The front leg of a drone needs a foot. Heights are from the ground.

- The leg's cover ends 16 mm up, with an aerofoil outline 61 mm long and 16 mm thick. The leg slopes forward as it goes down, its leading edge 31° and its trailing edge 43° from upright, and the foot should carry its lines on.
- The leg's load-bearing bar, 6 mm thick and about 19 mm wide, sticks 8 mm out of the cover. It stands midway across the cover's thickness, and its front edge comes out 19 mm behind the leading edge. It slopes forward too, 37° from upright at its front edge and 42° at its rear one.
- A 5 mm hole in the cover's end, 14% back from its leading edge, is free for locating the foot.
- Landing: 1,100 N upward, 114 N sideways, on grass, gravel or concrete.
- It should be cheap; 100 a year.

The foot is a 16 mm high block that continues the leg's outline down to a flat sole. PA12 is tough on gravel, and sintering makes the sloping form and its pocket without a mould.

The load comes through the bar, so the bar's end sits in a fitted pocket with 0.15 to 0.3 mm for adhesive. The pocket's depth leaves the bar about 8 mm above the ground. The pocket also lines up the two outlines while the glue sets. With 0.15 mm of play on each face the foot can twist a little on the bar, which moves the trailing edge, 32 mm from the bar's middle, by up to 0.15 x 32 / 10 = 0.5 mm. A 4.2 mm peg enters the cover's hole, but it is only 3 mm high, so the bar is in its pocket first, and it has 0.4 mm of play all round. It does no work and could be left off.

The sole has an oval hollow, 24 x 8 mm and 4 mm deep, so the foot stands on its rim. That leaves 3.7 mm of nylon under the bar. If all 1,100 N went through it in shear round the bar's edge, the stress would be 1,100 / (2 x (19 + 6) x 3.7) = 6 MPa, which PA12 carries easily.

The part in CadQuery (millimetres):

```python
"""Nose shoe."""

import math
import cadquery as cq

SLIP = 0.3
LEG_SKIN = 1.2
CORE_T = 6
NOSE_LEG = dict(origin=(0, 0, 219), length=203, root=(484, 360, 26), tip=(608, 547, 16), tang=(384, 434, 230.5), vents=(0.14,))


def cos(degrees):
    return math.cos(math.radians(degrees))


def foil_squared(s):
    """The aerofoil of wings, legs and blades: the square of its height at the share s of its chord."""
    return s * (1 - s) * (1.1 - min(max(s, 0), 1)) / 1.1 / (1 + max(-s, s - 1, 0))


FOIL_PEAK = math.sqrt(foil_squared(0.35))


def foil(lead, trail, thick, side, offset=0.0, rake=0.0, count=16):
    """One face of an aerofoil, as (along, across), from its leading edge. rake: the slope of its edges along the span."""
    def squared(s):
        return (thick / 2 / FOIL_PEAK) ** 2 * foil_squared(s)

    points = []
    for k in range(count + 1):
        s = (1 - cos(180 * k / count)) / 2
        high = math.sqrt(max(squared(s), 0))
        n = cq.Vector((squared(s + 1e-5) - squared(s - 1e-5)) / 2e-5 / (lead - trail), 2 * high).normalized()
        out = offset * math.hypot(1, rake * n.x)
        points.append((lead - s * (lead - trail) + out * n.x, side * (high + out * n.y)))
    return points


def foil_wire(z, lead, trail, thick, offset=0.0, rake=0.0):
    edges = []
    for side in (1, -1):
        points = [cq.Vector(x, y, z) for x, y in foil(lead, trail, thick, side, offset, rake)][::side]
        edges.append(cq.Edge.makeSpline(points, parameters=list(range(len(points)))))
    return cq.Wire.assembleEdges(edges)


def leg_row(leg, z):
    """Leading edge, trailing edge and thickness, at z in the leg's plane (0 at its root, negative below)."""
    return [a + (a - b) * z / leg["length"] for a, b in zip(leg["root"], leg["tip"])]


def leg_rake(leg):
    return abs(sum(leg["root"][:2]) - sum(leg["tip"][:2])) / 2 / leg["length"]


def leg_body(leg, z0, z1):
    """The leg's blade between two heights."""
    wires, edge = [], LEG_SKIN * math.hypot(1, leg_rake(leg))
    for z in (z0, z1):
        lead, trail, thick = leg_row(leg, z)
        wires.append(foil_wire(z, lead - edge, trail + edge, thick - 2 * LEG_SKIN, LEG_SKIN, leg_rake(leg)))
    return cq.Workplane(obj=cq.Solid.makeLoft(wires)).translate(leg["origin"])


def leg_point(leg, share, z):
    """The point at a share of the blade's chord, at z in the leg's plane."""
    lead, trail, _ = leg_row(leg, z)
    return cq.Vector(leg["origin"]) + cq.Vector(lead - share * (lead - trail), 0, z)


def leg_peg(leg, share):
    """A loose peg for the hole in the end of the leg's cover."""
    a, b = (leg_point(leg, leg["vents"][-1], -share * leg["length"] + end) for end in (-3, 3))
    return cq.Workplane(cq.Plane(origin=a, normal=b - a)).circle(4.2 / 2).extrude((b - a).Length)


def nose_bar(play=0.0):
    """The leg's bar, down to its end in the foot, as (x, z); play: its pocket's clearance at each edge and at the end."""
    (x0, x1, _), z, toe = NOSE_LEG["tang"], NOSE_LEG["origin"][2], -NOSE_LEG["length"] - 8 - play
    rear, front = (leg_point(NOSE_LEG, share, toe) for share in (0.62, 0.3))
    return [(x1 + play, z), (x0 - play, z), (rear.x - play, rear.z), (front.x + play, front.z)]


leg = NOSE_LEG
core = cq.Workplane("XZ").polyline(nose_bar(SLIP)).close().extrude((CORE_T + SLIP) / 2, both=True)
slab = cq.Workplane("XY").box(3000, 3000, 60, centered=(True, True, False))

sole = leg_point(leg, 0.42, -leg["length"] - 16).x
result = (
    leg_body(leg, -leg["length"] - 40, -leg["length"])
    .intersect(slab)
    .union(leg_peg(leg, 1))
    .cut(core)
    .cut(cq.Workplane("XY").center(sole, 0).ellipse(12, 4).extrude(4))
)
```
